- One half of a quill lock: a lever draws two bushes together across a tailstock, and they pinch the quill without marking it.
- Datum: the quill's axis and the upright plane through it.
- Body: 44 mm wide, with a 15 mm cross bore 16 mm above the quill's axis and square to it.
- Quill: 24.96 mm, polished C45 steel.
- Opposite bush: comes in from the far side and ends 4 mm short of the middle. The lever's M6 stud passes through our bush and screws into it.
- Lever: a 13 mm collar on the stud presses on our outer end, and must stay outside the body's side.
- The bush mustn't turn with the lever.
- Load: 80 N at 63 mm on the lever, so 5 / (0.2 x 0.006) = 4.2 kN in the stud.
- 500 a year; dusty, lightly oiled.

To lock without scoring, the bush must be softer than the quill and lie on it over a surface. I turn it from free-cutting brass and mill a scallop of 12.5 mm radius into its lower inner edge, the quill's own curve.

The scallop touches the quill well up its side, from 43 to 71° above the horizontal. The bush therefore acts as a wedge, and presses on the quill harder than the stud pulls. Lying on the quill, the scallop also stops the bush from turning with the lever.

The bush is 14.96 mm across, so it slides in its 15 mm bore, and 20 mm long. Its inner end stops 4 mm from the middle. That leaves 8 mm to the other bush, so the two can't meet before they grip.

The outer end stands 2 mm proud and keeps the lever's collar off the body. Under the collar 4,200 N / 102 mm² makes 41 MPa, which brass bears. The 6.2 mm hole lets the stud pass freely.

The model, in CadQuery:

```python
"""Plain bush. Origin on the cross bore's axis in the body's middle, 16 mm above the quill's axis; z runs outward to the lever, y upward."""

import cadquery as cq

RUNNING = 0.04
TAIL_W = 44
QUILL_D = 25
LOCK_Z = 16
BUSH_D = 15
BUSH_BORE = 6.2
BUSH_GAP = 4
BUSH_PROUD = 2

bush = (
    cq.Workplane("XY", origin=(0, 0, BUSH_GAP))
    .circle((BUSH_D - RUNNING) / 2)
    .extrude(TAIL_W / 2 + BUSH_PROUD - BUSH_GAP)
    .faces("<Z or >Z")
    .edges()
    .chamfer(0.7)
    .faces(">Z")
    .workplane()
    .hole(BUSH_BORE)
)

quill = (
    cq.Workplane("YZ")
    .center(-LOCK_Z, 0)
    .circle(QUILL_D / 2)
    .extrude(BUSH_D / 2, both=True)
)

result = bush.cut(quill)
```
